- Two round tubes of hard aluminium meet at right angles in the landing gear of a spray drone, and this part joins them.
- Datum: the skid's axis, at the point where the leg's axis crosses it; z runs up the leg, y along the skid.
- Skid: 20 mm tube that passes straight through, with a 3.2 mm cross hole along x at z = 0.
- Leg: 20 mm tube that starts at z = 12, with a 3.2 mm cross hole along x at z = 25. It leans 21 degrees from the vertical, inboard, toward -x.
- Ground: the skid's axis is 16 mm above level ground. Only the rubber feet at its ends should touch there.
- Load: 677 N vertically through the leg in a 3 g landing on one side; about 39 N m in the plane of both tubes when only the front touches.
- Mud, stones, water, fertiliser.
- 12,000 a year.

The joint must hold both tubes without welding, which would soften a hard aluminium tube. A glass-filled nylon moulding does that and does not corrode in fertiliser.

Both barrels are 26 mm across. That leaves 3 mm under the skid to level ground. The skid's barrel is 38 mm long and the leg's reaches z = 34. At 39 N m the leg's barrel sees about 37 MPa, against roughly 110 for damp material. It widens along the skid toward its foot, to 28.4 mm where it joins the other barrel.

A shoulder at z = 12 takes the leg's thrust and keeps its end off the skid. The leg's seat is reamed to 20.2 mm and has a lead-in. The tool's 118 degree point leaves the shoulder sloping down inward from z = 12, and opens its middle into the skid's bore. Two 3.4 mm holes take M3 cross bolts, with flat seats for heads and nuts 25 mm apart. The bores are formed by three slides, the skid's from both ends with draft.

CAD program (FreeCAD, mm):

```python
"""Skid tee."""

import FreeCAD as App
import Part
from FreeCAD import Vector
from math import radians, tan

DRAFT = 0.6  # least draft of the mouldings, degrees
DRILL_POINT = 118
M3_CLEAR = 3.4
LEG_D = 20
LEG_WALL = 1.6  # legs and skids are cut from one seamless drawn tube
FITTING_D, FITTING_BORE, FITTING_FLAT = 26, 20.2, 12.5
LEG_SEAT_CORE = 19.8
FITTING_LEAD = 0.8
TEE_L, TEE_H, TEE_FLARE, TEE_BOLT, LEG_START = 38, 34, 30, 25, 12
O, X, Y, Z = Vector(0, 0, 0), Vector(1, 0, 0), Vector(0, 1, 0), Vector(0, 0, 1)


def slope(angle):
    return tan(radians(angle))


def post(d, height, draft=DRAFT):
    """A round boss or hole that narrows with height; a negative draft widens it."""
    return Part.makeCone(d / 2, d / 2 - height * slope(draft), height)


def turned(points):
    """A round piece from its half section, given as (radius, z)."""
    corners = [Vector(r, 0, z) for r, z in points]
    section = Part.Face(Part.makePolygon(corners + corners[:1]))
    return section.revolve(O, Z, 360)


def drilled_hole(d, depth):
    """A blind hole from z = 0 downward, with the drill's point."""
    return turned([(0, 0), (d / 2, 0), (d / 2, -depth), (0, -depth - d / 2 / slope(DRILL_POINT / 2))])


def bolt_flats(z, roll):
    """Seats for the head and the nut of a cross bolt; roll turns their seams to where the rim runs out."""
    seat = post(7.5, 2, -5).translated(Vector(0, 0, FITTING_FLAT))
    seat = seat.rotated(O, Z, roll).rotated(O, Y, 90)
    return [s.translated(Vector(0, 0, z)) for s in (seat, seat.rotated(O, Z, 180))]


def seat_core(depth):
    """The core of a leg's seat with its lead-in, from the mouth on z = 0 inward."""
    core = post(LEG_SEAT_CORE, depth)
    return core.fuse(post(FITTING_BORE + 2 * FITTING_LEAD, 2 * FITTING_LEAD, 45))


def tee_bores():
    """The two halves of the skid's bore, and the leg's with its shoulder."""
    bores = [post(FITTING_BORE, TEE_L / 2, -DRAFT).rotated(O, X, turn) for turn in (90, -90)]
    shoulder = post(LEG_D - 2 * LEG_WALL, LEG_START, -1).rotated(O, Z, 90)
    shoulder = shoulder.cut(Part.makeCylinder(LEG_START - 0.6, TEE_L, Vector(0, -TEE_L / 2, 0), Y))
    seat = seat_core(TEE_H - LEG_START).rotated(O, X, 180).translated(Vector(0, 0, TEE_H))
    return bores + [shoulder, seat]


def tee_moulding():
    skid = Part.makeCylinder(FITTING_D / 2, TEE_L, Vector(0, -TEE_L / 2, 0), Y)
    skid = skid.makeChamfer(0.6, [e for e in skid.Edges if isinstance(e.Curve, Part.Circle)])
    flare = Part.Ellipse(Vector(0, TEE_FLARE / 2, 0), Vector(-(FITTING_D / 2 - 0.1), 0, 0), O)
    mouth = Part.Circle(Vector(0, 0, TEE_H), Z, FITTING_D / 2 - 0.1)
    leg = Part.makeLoft([Part.Wire(flare.toShape()), Part.Wire(mouth.toShape())], True, True)
    tee = skid.fuse(leg).removeSplitter()
    for bore in tee_bores():
        tee = tee.cut(bore)
    for z, roll in ((0, 0), (TEE_BOLT, 90)):
        for seat in bolt_flats(z, roll):
            tee = tee.cut(seat)
        tee = tee.cut(Part.makeCylinder(M3_CLEAR / 2, 2 * FITTING_D, Vector(-FITTING_D, 0, z), X))
    return tee


tee = tee_moulding()
tee = tee.cut(drilled_hole(FITTING_BORE, TEE_H - LEG_START).translated(Vector(0, 0, TEE_H)))

result = tee
Part.show(result)
```
